Join a robot's shoulder joint to its upper-arm tube. Measure from the end face of the joint's socket, positive toward the tube.

The socket has a 139 mm bore, 14 mm deep and open behind. Twelve radial M5 screws, evenly spaced at −6.5 mm, reach in to 61.8 mm radius. Midway between two of them is a slot for a 3 mm locating pin. A rubber band covers the screws: it lies between 148 and 151 mm diameter and runs on to +1.7 mm, where it needs a seat.

The aluminium tube begins at +26 mm. It is 110 mm outside, and bored to 105 mm for 26 mm of its length. A 3 mm pin hole lies 18 mm from its end, in line with the socket's slot.

Bending reaches 415 Nm in any direction. Cables pass through the middle. The outside is visible and wiped clean. One per arm, 1,000 a year.

Two round fits of different size on one axis make this a turned piece. I start from thick tube in 6061-T6, because the middle must stay open for cables.

The spigot is 138.95 mm across and 9 mm thick, so the M5 screws find 7.7 mm of thread. Their holes go right through, which makes tapping easy. Next to it a 148 mm step, 2 mm wide, seats the band's end, and a 151 mm rim continues its outline. From there two cones lead down to the tube's 110 mm.

Inside the tube a 25 mm long sleeve is bonded, with 0.1 mm for the glue. At 415 Nm the glue's shear is 415,000 / (π × 52.4² × 25) = 1.9 MPa. Welding would soften both pieces. The sleeve is 3 mm thick and bears 17 MPa.

One 3 mm hole in the spigot and one in the sleeve take the pins that keep tube and joint aligned.

The model, in OpenSCAD:

```openscad
// Shoulder collar. A tube's end piece: a spigot for the socket, a flare, and a sleeve that is bonded and pinned into the tube.

$fn = 96;
eps = 0.01;

SLIP = 0.025;
LEAD_IN = 0.5;
EDGE_BREAK = 0.3;
GAP = 2;  // from the socket's end face to the collar's rim
BAND_THICK = 1.5;
CLOCK_D = 3;
CLOCK_ANGLE = 180;

// A socket takes a spigot by a ring of countersunk screws, which a rubber band hides.
socket_r = 75.5;
socket_length = 13;
wall = 4.5;
screw = 5;
count = 12;
screw_length = 12;
seat_r = socket_r - BAND_THICK;
bore_r = seat_r - wall;

UPPER_TUBE_R = 55;
LAP_WALL = 2.5;
TUBE_LAP = 25;
TUBE_BOND = 0.1;
TUBE_PIN_AT = 18;
SHOULDER_FLARE = 26;

collar_bore_r = bore_r - (screw_length - wall + 1.5);
spigot_r = bore_r - SLIP;

tube_r = UPPER_TUBE_R;
flare = SHOULDER_FLARE;

sleeve_r = tube_r - LAP_WALL - TUBE_BOND;
sleeve_bore_r = sleeve_r - 3;
top = flare + TUBE_LAP;
waist = [tube_r + 0.3 * (socket_r - tube_r), (GAP + 3 + flare) / 2];

// Half the section of the collar, from [radius, z] corners.
module half_section() {
    polygon([
        [collar_bore_r, -socket_length + LEAD_IN],
        [collar_bore_r + LEAD_IN, -socket_length],
        [spigot_r - LEAD_IN, -socket_length],
        [spigot_r, -socket_length + LEAD_IN],
        [spigot_r, 0],
        [seat_r, 0],
        [seat_r, GAP],
        [socket_r - EDGE_BREAK, GAP],
        [socket_r, GAP + EDGE_BREAK],
        [socket_r, GAP + 3],
        waist,
        [tube_r, flare],
        [sleeve_r, flare],
        [sleeve_r, top - LEAD_IN],
        [sleeve_r - LEAD_IN, top],
        [sleeve_bore_r + LEAD_IN, top],
        [sleeve_bore_r, top - LEAD_IN],
        [sleeve_bore_r, flare - 6],
        [collar_bore_r, -1]
    ]);
}

// A hole of diameter d through the wall whose outer radius is r.
module radial_hole(d, r, z, angle) {
    depth = bore_r - collar_bore_r + 1;
    rotate([0, 0, angle])
        translate([r - depth, 0, z])
            rotate([0, 90, 0])
                cylinder(d = d, h = depth + eps);
}

difference() {
    rotate_extrude($fn = 360) half_section();

    // z = 0 is the socket's end face
    for (k = [0 : count - 1])
        radial_hole(screw, bore_r, -socket_length / 2, (k + 0.5) * 360 / count);

    // clocking pins
    radial_hole(CLOCK_D, bore_r, -socket_length / 2, CLOCK_ANGLE);
    radial_hole(CLOCK_D, sleeve_r, flare + TUBE_PIN_AT, CLOCK_ANGLE);
}
```
